Eighty a year: the fixed leaf of the hinge on which a micro robot's wing pitches in the air.

The hinge is a bare polyimide film, 10 µm thick and 2.2 mm wide, gripped on each side of the pitch axis between two equal leaves with 12.5 µm of adhesive under each. The film reaches 0.3 mm to each side of the axis. The leaves on the wing's side will mirror yours in thickness and in distance from the axis.

There is no separate stop. The leaves' own edges must meet when the wing has pitched 50° either way, and the film's mean strain must stay under 3% there. The lower leaf is bonded to the wing arm, whose front edge at its outer end is 0.42 mm ahead of the axis. Our cutting kerf is 0.15 mm.

The leaf's thickness decides everything here. For edges that meet at 50°, the gap between the leaves is the whole hinge's thickness times tan 25°.

With 0.16 mm leaves the hinge is 0.355 mm thick and the gap 0.166 mm, just wider than the kerf. The film's strain is then 0.010 × 0.873 / (2 × 0.166) = 2.6%. Leaves of 0.1 mm would close the gap to 0.11 mm, which we can't cut, and strain the film 4%.

So the leaf is a plain rectangle of 0.16 mm phenolic laminate, 2.2 mm wide like the film and 0.337 mm long. It starts 0.083 mm from the axis and ends level with the front edge of the arm's outer end. It grips 0.217 mm of film, and beyond the film the two leaves bond to each other.

The gap is cut as one slot in each sheet before pressing, so the stop edges are straight and parallel. The outline is lasered afterwards.

The model, in FreeCAD:

```python
"""Arm leaf. Leaf on top of the wing arm, flush with its rear edge; that edge is the pitch stop.

Here it lies at y = 0, which is 0.083 mm ahead of the pitch axis; y points forward.
"""

import FreeCAD as App
import Part
from FreeCAD import Vector
from math import radians, tan

FRAME_T = 0.16
PITCH_FILM_T = 0.01  # polyimide in the wing hinges; 0.0075 is too soft a spring in a gap as wide as the kerf
ADHESIVE_T = 0.0125  # acrylic sheet under each face, and nowhere else
PITCH = 50
LEAF_T = FRAME_T  # thick, so that the stop leaves the film a long gap
HINGE_T = PITCH_FILM_T + 2 * (ADHESIVE_T + LEAF_T)
PITCH_GAP = HINGE_T * tan(radians(PITCH / 2))  # the leaves' edges meet at the pitch limit
HINGE_W = 2.2
ARM_LEAF_L = 0.42
width = HINGE_W
length = ARM_LEAF_L - PITCH_GAP / 2
thickness = LEAF_T

sheet = Part.makeBox(width, length, thickness, Vector(-width / 2, 0, 0))

result = sheet
Part.show(result)
```
